The relief valve of a hydraulic jack is set once, on a test rig, by moving the outer end of its spring. This part does that and closes the valve bore. We need 50,000 a year.

Depths from the bore's mouth:

- 12 mm bore to 7.7 mm, M10x1 thread to 21.5 mm
- a plastic cap fills the first 2.5 mm
- the spring's outer end belongs at 19 mm, with some travel either way

The spring is 8 mm across, with a rate of 34 N/mm. It pushes outward with 82 N as set and 122 N at full lift, when a 4.6 mm stem also strikes this part's inner end. Each newton shifts the opening pressure by 0.53 MPa.

Tank oil behind it, without pressure, is held in by a 9.5 x 1.5 mm O-ring. The fitter uses a 4 mm hexagon key.

The forces are small, so free-cutting steel 11SMnPb30 will do, turned from bar and blackened.

It is 16.5 mm long. With its outer face at 2.5 mm, right under the cap, its flat inner end lies at 19 mm and takes both the spring and the stem. One turn moves it 1 mm, which changes the opening pressure by 34 x 0.53 = 18 MPa, so the fitter sets it in small parts of a turn. The head's shoulder stands 1.2 mm short of the step in the bore, but not all of that is travel: the stem's lift is also only (122 - 82) / 34 = 1.2 mm, and a turn inward takes 1 mm of it. Turned in to the step, the part would hold the valve shut, so the fitter goes no more than half a turn inward from 19 mm, which leaves 0.7 mm of lift. Outward there is some room too, as the cap goes in after the setting and then stands out a little further.

The head is 11.94 mm across and 4 mm long. Its O-ring groove has a 9.6 mm root, so the 1.5 mm cord is squeezed into 1.2 mm. The head is larger than the M10x1 thread, and the ring slides in without touching threads.

The key's hexagon is 4.05 mm across flats and 3 mm deep. It is broached over a 4.2 mm drilled pilot, so the broach cuts only the corners.

CAD program (CadQuery, mm):

```python
"""Adjuster. Its outer face is z = 0, which lies 2.5 mm inside the bore's mouth; its inner end points to -z."""

import math
import cadquery as cq

PLAY = 0.06  # of sliding fits, off the shaft
DRILL_POINT = 118
BREAK = 0.5
CHAMFER = 0.7
FINE_PITCH = 1
STEM_GROOVE_W = 2
STEM_GROOVE_DEPTH = 1.2
RELIEF_W = 1.5
CAP_D = 12
ADJUSTER_D = CAP_D
ADJUSTER_M = 10
ADJUSTER_HEAD = 4
ADJUSTER_L = 16.5
ADJUSTER_GROOVE_AT, KEY_AF, KEY_DEPTH, KEY_PILOT = 1, 4.05, 3, 4.2  # for a 4 mm key


def tan(degrees):
    return math.tan(math.radians(degrees))


def point_length(d):
    return d / 2 / tan(DRILL_POINT / 2)


def turned(*outline):
    """A solid of revolution about z from (diameter, z) corners."""
    return (
        cq.Workplane("XZ")
        .polyline([(d / 2, z) for d, z in outline])
        .close()
        .revolve(360, (0, 0, 0), (0, 1, 0))
    )


def valve_screw(head_d, top, groove, shoulder, m, end):
    """Corners of a sealed screw from its top to its thread's end; depths count down from z = 0."""
    d, root, relief = head_d - PLAY, head_d - 2 * STEM_GROOVE_DEPTH, m - 1.5 * FINE_PITCH
    return [(d - 2 * BREAK, top), (d, top - BREAK), (d, -groove), (root, -groove), (root, -groove - STEM_GROOVE_W), (d, -groove - STEM_GROOVE_W),
            (d, -shoulder), (relief, -shoulder), (relief, -shoulder - RELIEF_W), (m, -shoulder - RELIEF_W), (m, CHAMFER - end), (m - 2 * CHAMFER, -end)]


pilot_depth = KEY_DEPTH + 1
pilot = turned((0, 2), (KEY_PILOT, 2), (KEY_PILOT, -pilot_depth), (0, -pilot_depth - point_length(KEY_PILOT)))
key_socket = cq.Workplane("XY").polygon(6, KEY_AF / math.cos(math.radians(30))).extrude(-KEY_DEPTH)

adjuster = (
    turned((0, 0), *valve_screw(ADJUSTER_D, 0, ADJUSTER_GROOVE_AT, ADJUSTER_HEAD, ADJUSTER_M, ADJUSTER_L), (0, -ADJUSTER_L))
    .cut(pilot)
    .cut(key_socket)
)

result = adjuster
```
